This plate is the floor of a quadcopter's centre frame, and 100 are needed a year. From its centre, with the nose toward -y, it carries four booms on the diagonals, each in two clamps at radii of 48 and 84 mm with M3 bolts 12.5 mm to either side and a 2.9 mm peg between them; four landing gear brackets, on M3 screws at (±37, ±73), (±37, ±87) and (±55, ±80); four hood posts, with M3 screws at (±74.1, ±24.9) and 2.9 mm pegs at (±67.1, ±24.3); M3 spacers at (±18, -121) and (±18, 116); a circuit board on a 45 mm square of M3 bolts, whose sockets hang down within 20 mm of the centre; and four speed controllers of 40 x 24 mm, taped down between the booms with their middles 62 mm from the centre and their long sides pointing to it. At full thrust each boom pulls up with 95 N at its outer clamp and presses down with 82 N at its inner one, outdoors, and every gram shortens the flight.

Many holes in true position and little mass call for a flat sheet, routed and drilled in one setting. I take 1.5 mm phenolic laminate, about half the weight of aluminium.

The outline follows the fixings: 164 mm across the middle, 254 mm long, narrowing to the nose and tail, with 10 mm corners. The sheet stays whole under the booms, because there it ties the clamps to the gear brackets and passes landing loads from one to the other. Windows at the nose, tail and front cheeks take out material between the fixings. Their 3 mm corners suit a small cutter and avoid sharp notches.

A 40 mm hole in the middle lets the board's sockets through. Four slots of 8 x 36 mm lie round it. Bolt holes are 3.4 mm, for easy assembly. Peg holes are 3.0 mm, because the pegs, not the bolts, set the position of clamps and posts.

CAD program (build123d, mm):

```python
"""Lower plate. It stays whole under the booms, where it ties their clamps to the gear brackets."""

import math
from build123d import *

BOOM_ANGLES = (225, 315, 45, 135)
M3_CLEAR = 3.4
PEG_HOLE_D = 3
PLATE_T = 1.5
PLATE_CORNER, WINDOW_CORNER = 10, 3
LOWER_OUTLINE = [(42, -128), (76, -74), (82, -38), (82, 38), (74, 80), (30, 126)]
LEAD_SLOT_R, LEAD_SLOT = 34, (8, 36)  # one between each two booms; no lead runs through them in this plate, where they save weight
NOSE_WINDOW = [(-14, -113), (14, -113), (22, -92), (11, -86), (-11, -86), (-22, -92)]
CHEEK_WINDOW = [(29, -94), (53, -94), (38, -119), (27, -112)]
TAIL_WINDOW = [(-12, 110), (12, 110), (40, 94), (-40, 94)]
CENTRE_WINDOW_D = 40
SPACER_X, NOSE_SPACER_Y, TAIL_SPACER_Y = 18, -121, 116
CLAMP_RADII, CLAMP_BOLT = (48, 84), 12.5
HOOD_WALL = 1
GROMMET_LIP = 1.4
SIDE_SCREW, SIDE_SCREW_TURN = (88.45, 26, 4), 4.5  # on the hood's outer face
POST_REACH = 12
POST_KEY = 7
BRACKET_Y = 80
BRACKET_SCREWS = [(37, -7), (37, 7), (55, 0)]
BOARD_HOLES = 45
SIDES = (-1, 1)


def polar(radius, angle):
    return radius * math.cos(math.radians(angle)), radius * math.sin(math.radians(angle))


def turned(point, angle):
    return tuple(Vector(*point).rotate(Axis.Z, angle))[:2]


def corners(width, length):
    return [(a * width / 2, b * length / 2) for b in SIDES for a in SIDES]


def rounded(points, radius):
    with BuildSketch(mode=Mode.PRIVATE) as outline:
        with BuildLine():
            FilletPolyline(*points, radius=radius, close=True)
        make_face()
    return outline.sketch


def both_sides(half):
    return [*half, *((-x, y) for x, y in reversed(half))]


CLAMP_BOLTS = [turned((r, s * CLAMP_BOLT), a) for a in BOOM_ANGLES for r in CLAMP_RADII for s in SIDES]
CLAMP_PEGS = [polar(r, a) for a in BOOM_ANGLES for r in CLAMP_RADII]
POST_FACE = Vector(*SIDE_SCREW[:2]) - Vector(*polar(HOOD_WALL + GROMMET_LIP, SIDE_SCREW_TURN))
POST_AT = POST_FACE - Vector(*polar(POST_REACH, SIDE_SCREW_TURN))
POST_BOLTS = corners(2 * POST_AT.X, 2 * POST_AT.Y)
POST_PEGS = corners(*(2 * v for v in tuple(POST_AT - Vector(*polar(POST_KEY, SIDE_SCREW_TURN)))[:2]))
NOSE_BOLTS = [(s * SPACER_X, NOSE_SPACER_Y) for s in SIDES]
TAIL_BOLTS = [(s * SPACER_X, TAIL_SPACER_Y) for s in SIDES]
PLATE_SCREWS = POST_BOLTS + TAIL_BOLTS + NOSE_BOLTS
BRACKET_HOLES = [(a * x, b * BRACKET_Y + y) for b in SIDES for a in SIDES for x, y in BRACKET_SCREWS]
BOARD_SCREWS = corners(BOARD_HOLES, BOARD_HOLES)


def centre_plate(half, holes, pegs, windows):
    with BuildSketch(mode=Mode.PRIVATE) as plate:
        add(rounded(both_sides(half), PLATE_CORNER))
        Circle(CENTRE_WINDOW_D / 2, mode=Mode.SUBTRACT)
        with PolarLocations(LEAD_SLOT_R, 4):
            RectangleRounded(*LEAD_SLOT, WINDOW_CORNER, mode=Mode.SUBTRACT)
        for window in windows:
            add(rounded(window, WINDOW_CORNER), mode=Mode.SUBTRACT)
        with Locations(*CLAMP_BOLTS, *PLATE_SCREWS, *BOARD_SCREWS, *holes):
            Circle(M3_CLEAR / 2, mode=Mode.SUBTRACT)
        with Locations(*CLAMP_PEGS, *pegs):
            Circle(PEG_HOLE_D / 2, mode=Mode.SUBTRACT)
    return plate.sketch


windows = [NOSE_WINDOW, TAIL_WINDOW, *([(s * x, y) for x, y in CHEEK_WINDOW] for s in SIDES)]
with BuildPart() as plate:
    extrude(centre_plate(LOWER_OUTLINE, BRACKET_HOLES, POST_PEGS, windows), amount=PLATE_T)

result = plate.part
```
